A rigid rear axle is held by a ball joint on the frame, 224 mm ahead of the axle's axis, and one rod keeps it from swinging sideways about that ball. This piece joins the rod to the axle. The axle is a steel tube of 40 mm diameter. The rod runs parallel to it and ends in a rod end on a vertical M10 bolt, 114 mm ahead of the tube's axis. The piece's underside lies 4 mm below that axis; under it come a 6 mm spacer and the rod end's 14 mm wide ball. When the laden vehicle slides sideways the tyres push the axle with 1 kN. The rod has the shorter lever about the ball joint, so it pulls or pushes with 1 x 224 / (224 - 114) = 2.04 kN. It works outdoors under the vehicle, and 200 are needed a year.

The rod pulls across the piece, so it works as a short cantilever of 114 - 20 = 94 mm from the tube's surface. A flat lug lying in the plane of the pull is stiff against it, and can be laser-cut from S235.

With 8 mm of thickness and a foot 42 mm wide, the 2.04 x 94 = 192 N m at the weld give 192,000 / (8 x 42² / 6) = 82 MPa. The ball's middle hangs 17 mm below the plate's middle, so the same force also twists the plate with 35 N m. That makes about 70 MPa in the 28 mm wide end, and speaks for thickness rather than width. S235 yields at 235 MPa in bending and about 135 MPa in shear, so it bears both.

The sides taper from the foot to a 14 mm radius round the bolt, as the bending falls. The hole is drilled to 10.2 mm, since the rod's play is doubled at the axle, which lies twice as far from the ball joint.

The part in CadQuery (millimetres):

```python
"""Rear rod ear. The origin is the middle of its foot, on the underside: 20 mm ahead of the axle tube's axis and 4 mm below it; y points ahead, z up."""

from math import acos, atan2, cos, degrees, hypot, radians, sin
import cadquery as cq

SIDES = (1, -1)  # right, left
PIVOT_HOLE = 10.2
ROD_Y = (114, 712)
EAR_T = 8
AXLE_TUBE = 40


def polar(r, angle, centre=(0, 0)):
    return centre[0] + r * cos(radians(angle)), centre[1] + r * sin(radians(angle))


def lug(base, tip, r):
    """An outline that tapers from a straight foot, base wide on the x axis, to a round end about tip."""
    touch = [degrees(atan2(-tip[1], s * base / 2 - tip[0])) + s * degrees(acos(r / hypot(s * base / 2 - tip[0], tip[1]))) for s in SIDES]
    return (
        cq.Workplane("XY")
        .moveTo(-base / 2, 0)
        .lineTo(base / 2, 0)
        .lineTo(*polar(r, touch[0], tip))
        .threePointArc(polar(r, degrees(atan2(tip[1], tip[0])), tip), polar(r, touch[1], tip))
        .close()
    )


reach = ROD_Y[0] - AXLE_TUBE / 2

result = (
    lug(42, (0, reach), 14)
    .extrude(EAR_T)
    .faces(">Z")
    .workplane(origin=(0, reach, 0))
    .hole(PIVOT_HOLE)
)
```
